- Clear cover of a toy's googly eye, under which a loose black pupil slides about.
- Seat: round pocket in the white eye back, 18.4 mm across and 1 mm deep, with a flat floor.
- Pupil: flat disc, 11.5 mm across and 0.5 mm thick. It lies on that floor, has to move at least 2 mm off centre and must never turn over or jam.
- The pupil is a small part: once closed, the eye may not open in a child's hands.
- Gets poked and dropped. Four eyes to a toy, 160,000 covers a year.

The cover has to be clear, tough and permanently joined to the back. A transparent ABS grade, moulded in a polished tool, does all three: it can be welded to a back of the same plastic.

With a flat rim on the flat floor, an ultrasonic weld would take in patches, and a poked or dropped eye could open and let the pupil out. So the rim's underside has a pointed ridge all round, 0.5 mm wide and 0.25 mm high, which melts into the joint and lets the dome down onto the floor.

The dome is 18.3 mm across, 0.1 mm less than its pocket, and 4.6 mm high above the ridge, with a 1 mm wall. Inside, 16.3 mm at the floor lets the 11.5 mm pupil slide more than 2 mm each way. The inner height is 3.6 mm at most, so the disc cannot turn over.

The curve leaves the rim almost upright and flattens toward the crown. That gives the pupil room at the edge, and the slight slope releases the part from the mould. The gate is on the rim, low enough to vanish in the 1 mm deep pocket.

CAD program (build123d, mm):

```python
"""Eye dome."""

from build123d import *

DOME_D, DOME_H, DOME_T, DOME_CROWN = 18.3, 4.6, 1, 0.5
RIDGE_R, RIDGE_W, RIDGE_H = (DOME_D - DOME_T) / 2, 0.5, 0.25  # under the middle of the rim; melts in the ultrasonic weld

with BuildPart() as part:
    with BuildSketch(Plane.XZ):
        with BuildLine():
            for r, h in ((DOME_D / 2, DOME_H), (DOME_D / 2 - DOME_T, DOME_H - DOME_T)):
                Line((0, h), (DOME_CROWN, h))
                Spline((DOME_CROWN, h), (0.7 * r, 0.73 * h), (r, 0), tangents=[(1, 0), (0.05, -1)])
            Line((0, DOME_H), (0, DOME_H - DOME_T))
            Polyline((DOME_D / 2, 0), (RIDGE_R + RIDGE_W / 2, 0), (RIDGE_R, -RIDGE_H), (RIDGE_R - RIDGE_W / 2, 0), (DOME_D / 2 - DOME_T, 0))
        make_face()
    revolve(axis=Axis.Z)

result = part.part
```
